Design the shelf under which a robot arm slides 200 mm fore and aft on a lift carriage. Positions are forward from the lift-rail plane and sideways from the centre; left and right are as seen from the front, facing the column. Behind the shelf, the carriage's cheeks end at 60 forward and the lift screw, on the centre, at 57.5. The carriage yoke bolts beneath it by M8 at 72.5 forward, 24 and 80 aside. Gussets stand on top, 39 aside, with M6 screws at 110, 240, 370 and 500. Two 15 mm rails, 85 aside, run underneath from 130 to 770, with M4 screws every 60 from 150. A post 50 wide rises from the slide through the shelf, travelling between 437 and 675, and enters from the front at assembly. On top sit a chain bar (M6 at 210 forward, 70 and 100 right), an ejector post (M5 at 343.5 and 356.5, 55 left) and a cable clamp (M5, near 374 forward, 89 right). Two hose mounts, 19 square, are glued on top at 590 and 820 forward, 85 and 92 left. With the arm out, each guide block loads its rail with up to 0.6 kN, the front pair at 640. Indoor use; 50 a year.

The rails need a flat seat and nothing else needs a raised feature, so this is a 230 x 790 piece of 20 mm ground 6061 plate, cut to outline and drilled in a jig.

A 64 wide slot leaves the post 7 mm on each side. It is open at the front, because the post has to enter there with the slide. That splits the shelf into two prongs 83 wide, which stand alone beyond the last gusset screw at 500. The front block pulls 140 further out: 600 N × 140 mm over 5,090 mm³, with the screw hole taken off, is about 16.5 MPa, and the prong bends roughly 0.14 mm.

Rail threads are 12 deep from below, so they stay blind in the 20 mm and the top is left whole. Two M8 holes near the front, 97 aside and 778 forward, take stop screws whose heads keep the blocks from running off their rails.

CAD program (CadQuery, mm):

```python
"""Shelf. y = 0 is the lift-rail plane and forward is -y; +x is right, seen from the front; z = 0 is the underside."""

import cadquery as cq

PITCH = {2: 0.4, 2.5: 0.45, 3: 0.5, 4: 0.7, 5: 0.8, 6: 1, 8: 1.25, 10: 1.5, 12: 1.75, 16: 2}
CLEAR = {2.5: 2.9, 3: 3.4, 4: 4.5, 5: 5.5, 6: 6.6, 8: 9, 10: 11}
POINT = 0.3  # height of a 118 degree drill point over its diameter
LIFT_GUIDE = dict(block=(63, 77.5, 30), x=80)
REACH_GUIDE = dict(length=640, first=20, x=85)
RAIL_PITCH = 60
REACH_RAIL_Y = -130
SHELF_HALF, SHELF_THICK, SHELF_FRONT, SHELF_SLOT, SLOT_END = 115, 20, -850, 64, -130
CHEEK = (70, 30)
CHEEK_Y = -LIFT_GUIDE["block"][2] - CHEEK[1]
YOKE = (25, 32)
GUSSET_THICK = 12
GUSSET_X = LIFT_GUIDE["x"] - CHEEK[0] / 2 - GUSSET_THICK
EJECTOR_AT = (-55, -350)
CHAIN_Y = -70
CHAIN_BEND = 70
CHAIN_BAR = (20, 25, 60)
TOW_Y = CHAIN_Y - 2 * CHAIN_BEND


def tapped(points, size, depth, underside=False):
    """Cutters for blind threads, drilled three pitches deeper."""
    core, floor = round(size - PITCH[size], 1), depth + 3 * PITCH[size]
    way, start = (1, 0) if underside else (-1, SHELF_THICK)
    cutter = (
        cq.Workplane("XZ")
        .polyline([
            (0, 0),
            (size / 2, 0),
            (size / 2, way * depth),
            (core / 2, way * depth),
            (core / 2, way * floor),
            (0, way * (floor + POINT * core)),
        ])
        .close()
        .revolve(360, (0, 0, 0), (0, 1, 0))
        .val()
    )
    return (
        cq.Workplane("XY", origin=(0, 0, start))
        .pushPoints(points)
        .eachpoint(lambda loc: cutter.moved(loc), True)
    )


SIDES = (-1, 1)

YOKE_Y = CHEEK_Y - YOKE[0] / 2
YOKE_SCREWS = [(side * x, YOKE_Y) for x in (24, LIFT_GUIDE["x"]) for side in SIDES]
GUSSET_FEET_Y = (-110, -240, -370, -500)
GUSSET_FEET = [(side * (GUSSET_X + GUSSET_THICK / 2), y) for side in SIDES for y in GUSSET_FEET_Y]
EJECTOR_FEET = [(EJECTOR_AT[0], EJECTOR_AT[1] + y) for y in (-6.5, 6.5)]
CHAIN_BAR_SCREWS = [(x, TOW_Y) for x in (CHAIN_BAR[2] + 10, CHAIN_BAR[2] + 40)]
RAIL_HOLES = [
    (side * REACH_GUIDE["x"], REACH_RAIL_Y - y)
    for side in SIDES
    for y in range(REACH_GUIDE["first"], REACH_GUIDE["length"], RAIL_PITCH)
]
CABLE_CLAMP = cq.Location((98, -365, SHELF_THICK), (0, 0, -45))
CLAMP_SCREW = (CABLE_CLAMP * cq.Location((0, -13, 0))).toTuple()[0][:2]
RAIL_STOPS = [(side * (REACH_GUIDE["x"] + 12), REACH_RAIL_Y - REACH_GUIDE["length"] - 8) for side in SIDES]  # screw heads that keep the blocks on their rails

slot = (
    cq.Workplane("XY", origin=(0, SHELF_FRONT, 0))
    .rect(SHELF_SLOT, 2 * (SLOT_END - SHELF_FRONT))
    .extrude(SHELF_THICK)
    .edges("|Z")
    .fillet(12)
)

shelf = (
    cq.Workplane("XY", origin=(0, (SHELF_FRONT + CHEEK_Y) / 2, 0))
    .rect(2 * SHELF_HALF, CHEEK_Y - SHELF_FRONT)
    .extrude(SHELF_THICK)
    .edges("|Z")
    .fillet(3)
    .cut(slot)
)

shelf = (
    shelf.copyWorkplane(cq.Workplane("XY", origin=(0, 0, SHELF_THICK)))
    .pushPoints(YOKE_SCREWS)
    .hole(CLEAR[8])
    .pushPoints(GUSSET_FEET)
    .hole(CLEAR[6])
    .pushPoints(EJECTOR_FEET)
    .hole(CLEAR[5])
    .pushPoints(RAIL_STOPS)
    .hole(8)
)

shelf = (
    shelf.cut(tapped(RAIL_HOLES, 4, 12, underside=True))
    .cut(tapped(CHAIN_BAR_SCREWS, 6, 12))
    .cut(tapped([CLAMP_SCREW], 5, 12))
)

result = shelf
```
